Close the top of a drive unit's frame against dust and splashes (IP54). Take the frame's top face as z = 0, its middle as the origin, and x to the rear.

The frame reaches x ±62 and y ±72; its side plates, 8 mm thick, end 0.5 mm below the top face. It has M3 threads at x ±56.5, y ±60. A barrel stands through the middle, 77 mm across with a clamp lug reaching x −42.8 and y ±6, and sways 3 mm sideways. Its rubber boot has a 97 mm rim to be bonded under your part.

In front, a wall with its outer face at x −65 ends at z −31; your part continues that face upward. A bracket 42 mm wide and cables out to y ±43 pass there below z −19. The front lid fastens at y ±73.5, z −25 with M4 screws and needs threads there. Behind, a plate stands at x 78.

The wheels begin at y ±106. There is no load but handling. 200 units a year.

With no load to carry, 1.5 mm DC01 sheet is enough: laser-cut, bent and powder coated. It is bedded in sealant on the frame, which also fills the 0.5 mm over the side plates.

The central hole is 90 mm. At full sway it clears the clamp lug by about 1.3 mm and the barrel by about 3.5, and it leaves a 3.5 mm ring on which to bond the boot's rim. An 88 mm hole would clear the lug by only about 0.3 mm. That is too little: the M3 screws have 0.2 mm of play in their 3.4 mm holes and the coating takes nearly 0.1, so the lug could scrape on the sheet.

At the front the sheet bends down 32 mm into an apron flush with the wall below. A notch out to y ±46 lets bracket and cables through. On both sides of it the apron stands 1.5 mm off the frame; sealant must fill that gap too, or dust and water get in behind the apron. The lid's screws lie outside the frame, so the sheet widens there from y ±70 to ±80. Each ear has a 5.4 mm hole for an M4 clinch nut, since 1.5 mm of sheet is too thin for a thread. The hole's centre is only 5.5 mm from the apron's lower edge and 6.5 from the ear's side, and such a nut needs about 7. So a stop in the press backs both edges while the nut goes in; unbacked, they would bulge and hold it less firmly.

At the rear a 17 mm lip turns up at 60° and stiffens the edge. It ends 1.2 mm short of the plate behind.

The part in CadQuery (millimetres):

```python
"""Top cover. z = 0 is the floor, 133.5 mm below the frame's top face."""

import math
import cadquery as cq

CLEAR = {2.5: 2.9, 3: 3.4, 4: 4.5, 5: 5.5, 6: 6.6}
CLINCH_HOLE = 5.4  # the ear's edges are backed while the M4 nut is pressed in
FRAME_X = 62
FRAME_TOP = 133.5
TOP_SCREW = (56.5, 60)
SHEET_T = 1.5
PLATE_T = 3
TOP_Z = FRAME_TOP + SHEET_T
FRONT_X = -FRAME_X - PLATE_T
TOP_Y, EAR_Y, TOP_TAPER, TOP_HOLE_D, APRON_Z = 70, 80, (-52, -33), 90, 103  # at full sway the hole clears the clamp lug by 1.3
TOP_LIP_X, TOP_LIP_L, TOP_LIP_ANGLE = 67, 17, 60
APRON_NOTCH_Y, APRON_NOTCH_Z = 46, 115
UPPER_SCREW = (73.5, 108.5)
REAR_PLATE_X = 78
REAR_TOP = 160


def polar(r, angle):
    return r * math.cos(math.radians(angle)), r * math.sin(math.radians(angle))


lip = polar(TOP_LIP_L, TOP_LIP_ANGLE)
lip_t = polar(SHEET_T, TOP_LIP_ANGLE - 90)
lip_end = (TOP_LIP_X + lip[0], TOP_Z + lip[1])
lip_inner_x = TOP_LIP_X + SHEET_T * math.tan(math.radians(TOP_LIP_ANGLE / 2))
section = [
    lip_end,
    (TOP_LIP_X, TOP_Z),
    (FRONT_X, TOP_Z),
    (FRONT_X, APRON_Z),
    (FRONT_X + SHEET_T, APRON_Z),
    (FRONT_X + SHEET_T, FRAME_TOP),
    (lip_inner_x, FRAME_TOP),
    (lip_end[0] + lip_t[0], lip_end[1] + lip_t[1]),
]
cover = cq.Workplane("XZ").polyline(section).close().extrude(EAR_Y, both=True)

# bent at an inside radius of one thickness
for x, z, r in [
    (TOP_LIP_X, TOP_Z, SHEET_T),
    (lip_inner_x, FRAME_TOP, 2 * SHEET_T),
    (FRONT_X, TOP_Z, 2 * SHEET_T),
    (FRONT_X + SHEET_T, FRAME_TOP, SHEET_T),
]:
    cover = cover.edges(cq.selectors.NearestToPointSelector((x, 0, z))).fillet(r)

half = [(REAR_PLATE_X, TOP_Y), (TOP_TAPER[1], TOP_Y), (TOP_TAPER[0], EAR_Y), (FRONT_X - 1, EAR_Y)]
plan = (
    cq.Workplane("XY")
    .polyline(half + [(x, -y) for x, y in half[::-1]])
    .close()
    .extrude(REAR_TOP)
)
cover = cover.intersect(plan)

top = cq.Workplane("XY", origin=(0, 0, FRAME_TOP))
cover = cover.cut(top.circle(TOP_HOLE_D / 2).extrude(SHEET_T))
cover = cover.cut(
    top.rarray(2 * TOP_SCREW[0], 2 * TOP_SCREW[1], 2, 2).circle(CLEAR[3] / 2).extrude(SHEET_T)
)

notch = (
    cq.Workplane("YZ", origin=(FRONT_X, 0, APRON_Z))
    .rect(2 * APRON_NOTCH_Y, 2 * (APRON_NOTCH_Z - APRON_Z))
    .extrude(SHEET_T)
    .edges("|X")
    .fillet(2)
)
ear_holes = (
    cq.Workplane("YZ", origin=(FRONT_X, 0, 0))
    .pushPoints([(-UPPER_SCREW[0], UPPER_SCREW[1]), UPPER_SCREW])
    .circle(CLINCH_HOLE / 2)
    .extrude(SHEET_T)
)
cover = cover.cut(notch).cut(ear_holes)

result = cover
```
